Removable 2 mm cover sheets close the bow of a fire robot, and inside each 6 mm steel side wall they need something to be screwed to. Take as datum the corner where the wall's level top edge meets its sloping front edge, which falls at 34.6°. M4 × 6 screws arrive square to the sheets, 5 mm in from the wall's inner face: two on the slope, at 30 and 120 mm from the corner, and one on the level, at 57 mm. The sheets also rest on the wall's edge, so both supports must be flush. The bow gets wet and is hosed out; the load is a hand's push. 120 a year, for left and right.

The screws follow a bent line, so the support is a strip with a single 34.6° bend. It lies flat under both sheets and flush with the wall's edge.

It is laser-cut from 4 mm S235 and welded to the wall. A 6 mm screw passes the 2 mm sheet and has 4 mm left, so that thickness gives it thread over its whole length. At 10 mm wide, the strip touches the wall and has its holes on its middle line, with 3 mm of steel either side.

The slope is 131 mm long and the level part 69 mm, which leaves 11 and 12 mm beyond the end holes. As the strip is symmetrical about its middle line, the same piece fits left and right. It is powder-coated with the tub after welding, with its M4 threads plugged, as the coat would keep the screws out.

The model, in OpenSCAD:

```openscad
// Nose rail. x = 0 is its middle line; the wall's corner lies at y = -359.4, z = 332, and the slope falls toward -y.

$fn = 96;
eps = 0.01;

DECK_Z = 334;
SKIN = 2;
RIM_Z = DECK_Z - SKIN;
NOSE_Y = -486;
NOSE_Z = 247;
GLACIS_Y = -360;
GLACIS = atan2(DECK_Z - NOSE_Z, GLACIS_Y - NOSE_Y);
NOSE_SCREW_Y = [-302, -385, -459];
NOSE_RAIL = [10, 4];  // width, thickness

BEND_RADIUS = NOSE_RAIL[1];  // inside the bend
BEND_STEPS = 12;

function glacis_z(y, under = 0) = NOSE_Z + (y - NOSE_Y) * tan(GLACIS) - under / cos(GLACIS);

function glacis_y(z, under = 0) = NOSE_Y + (z - glacis_z(NOSE_Y, under)) / tan(GLACIS);

function arc(centre, r, from, to) =
    [for (k = [0 : BEND_STEPS])
        let (a = from + (to - from) * k / BEND_STEPS)
        centre + r * [cos(a), sin(a)]];

// A hole along -z from the present place.
module drill(d, depth) {
    translate([0, 0, -depth - eps])
        cylinder(d = d, h = depth + 2 * eps);
}

module on_nose(y) {
    if (y > GLACIS_Y)
        translate([0, y, DECK_Z]) children();
    else
        translate([0, y, glacis_z(y)]) rotate([GLACIS, 0, 0]) children();
}

// Side view of the bent strip, as (y, z).
module rail_profile() {
    thickness = NOSE_RAIL[1];
    outer = BEND_RADIUS + thickness;
    start = NOSE_SCREW_Y[2] - 8;
    end = NOSE_SCREW_Y[0] + 12;
    foot = [start, glacis_z(start, SKIN)];
    centre = [glacis_y(RIM_Z, SKIN) + outer * tan(GLACIS / 2), RIM_Z - outer];

    polygon(concat(
        [foot],
        arc(centre, outer, 90 + GLACIS, 90),
        [[end, RIM_Z], [end, RIM_Z - thickness]],
        arc(centre, BEND_RADIUS, 90, 90 + GLACIS),
        [foot + thickness * [sin(GLACIS), -cos(GLACIS)]]
    ));
}

difference() {
    rotate([90, 0, 90])
        linear_extrude(height = NOSE_RAIL[0], center = true)
            rail_profile();
    for (y = NOSE_SCREW_Y)
        on_nose(y) drill(4, SKIN + NOSE_RAIL[1]);
}
```
